Once in every turn, a slotted light sensor must see a turntable's spindle pass, so that the controller knows its angle. This part interrupts the light.

- Datum: the spindle's axis.
- Spindle end: M20 × 1 thread. The part is held between the face of a belt pulley and a locknut of 32 mm diameter.
- Pulley flange: 49.7 mm radius, directly above.
- Sensor slot: 5 mm high, open toward the axis, from 52 to 61 mm radius. Its middle lies 0.75 mm below the pulley's face.
- Speed: up to 60 r/min, inside a dry housing.
- It must not upset the nut's clamping.
- The sensor can be moved a little at set-up; the part needs no angular key.
- Needed: 100 a year.

A flat piece is enough, because the sensor's slot is level with the pulley's lower face. It is laser cut from 1.5 mm steel sheet, with no bend. At that thickness its middle lies 0.75 mm below the pulley, in the middle of the 5 mm slot, with 1.75 mm free above and below.

A 32 mm disc matches the locknut, so the clamping force passes through solid metal over the nut's whole face. Its 20.3 mm bore slips over the thread.

One arm, 10 mm wide, reaches out to 59 mm. It enters the slot by 7 mm and stops 2 mm before its floor. Steel takes the nut's pressure without creeping, which a plastic flag would not. The tip's corners are rounded to 1.5 mm. The part is tumbled to remove burrs that would lift the nut, then zinc plated.

CAD program (FreeCAD, mm):

```python
"""Home vane. Clamped between the pulley and the locknut; its arm darkens the sensor once in every turn. Origin on the spindle's axis, at the nut's face."""

import FreeCAD as App
import Part
from FreeCAD import Vector

SHEET = 1.5
LOCK_THREAD = 20
VANE_R, VANE_W, LOCKNUT_D = 59, 10, 32

disc = Part.makeCylinder(LOCKNUT_D / 2, SHEET)
blade = Part.makeBox(VANE_R, VANE_W, SHEET, Vector(0, -VANE_W / 2, 0))
vane = disc.fuse(blade).removeSplitter()

# upright edges: the blade's two tip corners and its two roots at the disc
corners = [e for e in vane.Edges if e.BoundBox.ZLength > SHEET / 2 and e.CenterOfMass.x > 1]
vane = vane.makeFillet(SHEET, corners)

vane = vane.cut(Part.makeCylinder(LOCK_THREAD / 2 + 0.15, SHEET))

result = vane
Part.show(result)
```
